- The upright shaft on which a pallet truck's tiller swivels ±90°. Datum: the top of the upper bearing, z up.
- Bearings 30 x 55 x 13: one from -13 to 0, one from -88 to -75.
- Below them a hollow angle sensor with a 25.4 bore, -105 to -125, and a spring's clamping collar, bore 25.1, centred at -137.
- A fixed cover reaches up to 10 round the shaft.
- The tiller's bracket lies at 58, with four M8 x 25 screws at (±29, ±21), 15.5 of each below it.
- A 9.5 locking pin slides upright at radius 50, at (47.7, -15). A 10 mm stop pin points down at radius 36, at (-36, 0).
- Two cables, 6 and 4 thick, pass through the middle.
- Load: 300 N sideways, 514 above the datum.
- 150 a year.

Shaft and head are one piece, because a joint between them would sit where bending is greatest. There, 300 × 514 = 154 N m acts on a 30 mm shaft with a 14 mm bore: 61 MPa, easy for S355. The bore takes both cables side by side.

It is turned from bar. From below it steps from 25 for sensor and collar to 30 for the bearings, then to a shoulder of 36 that rests on the upper one. A circlip groove under the lower bearing holds the shaft down.

The head is 114 across and runs from 11, just over the cover, to 58. That thickness of 47 guides the locking pin well in its 9.6 hole. It also holds the M8 threads, 24 deep, and from below the stop pin's seat, 22 deep.

CAD program (OpenSCAD, mm):

```openscad
// Tiller spindle.

$fn = 192;
eps = 0.01;

SIDES = [-1, 1];
PIN_TIGHT = 0.02;
COLLAR_TOP = 752;
TOWER_TOP = 650;
HOUSING_TOP = 742;
SWIVEL_STOP_R = 36;
SWIVEL_PIN_DEPTH = 22;
PEDESTAL_D = 114;
PEDESTAL_TOP = 800;
SPINDLE_END = 597;
CLEVIS_SCREWS = [for (a = SIDES, b = SIDES) [a * 29, b * 21]];
PLUNGER_R = 50;
PLUNGER_TURN = -17.5;
PLUNGER_HOLE = 9.6;

// Circlip for a 30 shaft: groove diameter and width
CIRCLIP_GROOVE = 28.6;
CIRCLIP_WIDTH = 1.6;

function polar(r, angle) = [r * cos(angle), r * sin(angle)];

PLUNGER_AT = polar(PLUNGER_R, PLUNGER_TURN);

lower = TOWER_TOP + 4 - HOUSING_TOP;  // under the lower bearing
neck = COLLAR_TOP + 1 - HOUSING_TOP;
top = PEDESTAL_TOP - HOUSING_TOP;
end = SPINDLE_END - HOUSING_TOP;

// Revolves a profile of [radius, height] about the z axis.
module turned(profile) {
    rotate_extrude()
        polygon(profile);
}

// Holes that open at height z; a negative depth goes down from it.
module holes(z, points, d, depth) {
    for (p = points)
        translate([p[0], p[1], depth < 0 ? z + depth : z - eps])
            cylinder(d = d, h = abs(depth) + eps);
}

// The groove for a circlip whose loaded face lies at z.
module clip_groove(d, z) {
    turned([
        [CIRCLIP_GROOVE / 2, z - CIRCLIP_WIDTH],
        [d / 2 + 1, z - CIRCLIP_WIDTH],
        [d / 2 + 1, z],
        [CIRCLIP_GROOVE / 2, z]
    ]);
}

module spindle() {
    difference() {
        turned([
            [7, end],
            [12.5 - 0.8, end],
            [12.5, end + 0.8],
            [12.5, lower - 6],
            [15.008 - 0.6, lower - 6],
            [15.008, lower - 6 + 0.6],
            [15.008, 0],
            [18, 0],
            [18, neck],
            [PEDESTAL_D / 2 - 1, neck],
            [PEDESTAL_D / 2, neck + 1],
            [PEDESTAL_D / 2, top - 0.5],
            [PEDESTAL_D / 2 - 0.5, top],
            [7, top]
        ]);
        clip_groove(30, lower);
        holes(top, CLEVIS_SCREWS, 8, -24);
        holes(neck, [[-SWIVEL_STOP_R, 0]], 10 - PIN_TIGHT, SWIVEL_PIN_DEPTH);
        holes(neck, [PLUNGER_AT], PLUNGER_HOLE, top - neck + eps);
    }
}

spindle();
```
